- Job: hold a forward-looking ultrasonic sensor upright on the deck of a small robot car while its glue sets, and afterwards.
- Datum: deck top, middle of the post's back face; x forward.
- Deck: 5 mm thick, through slot 20.5 x 5.5 mm. Under the slot a flame sensor's board lies in a seat 0.8 mm deep, which leaves 4.2 mm for a tenon.
- Sensor board: 45 x 20 x 1.6 mm, upright, long side level. Its lower edge is 24 mm up, its back at x 1.5.
- On the board's back, at the middle of the lower edge, is a pin header 10.2 mm wide, 2.5 high and 2.5 deep. Its pins turn down behind the post, to x -2.4.
- Two transducers, 16 mm across and 26 apart, face forward and stay free.
- A mast stands 11.5 mm behind the datum.
- Load: 8.5 g, three times over. Indoors. 200 a year.

The load is tiny, so position decides the shape: the board must stand square and its header must go somewhere. A 30 mm strip of 5 mm foamed PVC is routed to shape.

At 24 mm up, the front 3.5 mm of the sheet is cut away. The board stands on the ledge this leaves and leans back against two ears 1.5 mm thick and 3 mm high. Between the ears a notch 10.7 mm wide lets the header drop in, and the pins pass down behind the post. The ledge is deeper than the 1.6 mm board, which leaves room for glue in front.

The foot is a tenon 20 mm wide and 4 long, with chamfered tips, so it stays inside the deck, 0.2 mm clear of the flame sensor's board. Its shoulders set the height. Reliefs of 2.2 mm at the tenon's root and in the notch clear the corners that a round cutter can't reach.

The model, in CadQuery:

```python
"""Sensor post, drawn lying on its back: x to the car's left, y up, z forward.

The origin is the brief's datum; POST_X and SONAR_X count forward from midway between the car's axles.
"""

import cadquery as cq

SHEET = 5  # foamed PVC
TENON_W = 20  # the hidden tenon locates the post while the glue sets
TENON_L = 4
TENON_LEAD = 0.5
JOINT_PLAY = 0.5  # of the pin header in its notch
RELIEF_D = 2.2  # frees the inside corners of tenons and mortises
STRIP = 30
POST_X = 119.5
POST_H = 24
POST_EAR = 3  # the sensor's board leans on two ears, and its header drops between them
PIN_PITCH = 2.54
SONAR_X = 121


def post_outline():
    """A strip that stands on y = 0, with a tenon in the deck and a notch between its ears."""
    tenon_x = TENON_W / 2
    notch_x = (4 * PIN_PITCH + JOINT_PLAY) / 2
    top = POST_H + POST_EAR
    relief_r = RELIEF_D / 2
    return (
        cq.Workplane("XY")
        .moveTo(0, -TENON_L)
        .lineTo(tenon_x - TENON_LEAD, -TENON_L)
        .lineTo(tenon_x, -TENON_L + TENON_LEAD)
        .lineTo(tenon_x, -RELIEF_D)
        .threePointArc((tenon_x - relief_r, -relief_r), (tenon_x, 0))
        .lineTo(STRIP / 2, 0)
        .lineTo(STRIP / 2, top)
        .lineTo(notch_x, top)
        .lineTo(notch_x, POST_H + RELIEF_D)
        .threePointArc((notch_x + relief_r, POST_H + relief_r), (notch_x, POST_H))
        .lineTo(0, POST_H)
        .mirrorY()
    )


def post_rebate():
    """The space in front of the ears, where the sensor's board stands."""
    return (
        cq.Workplane("XY", origin=(0, POST_H + POST_EAR, SONAR_X - POST_X))
        .rect(STRIP, 2 * POST_EAR)
        .extrude(SHEET)
    )


post = post_outline().extrude(SHEET).cut(post_rebate())

result = post
```
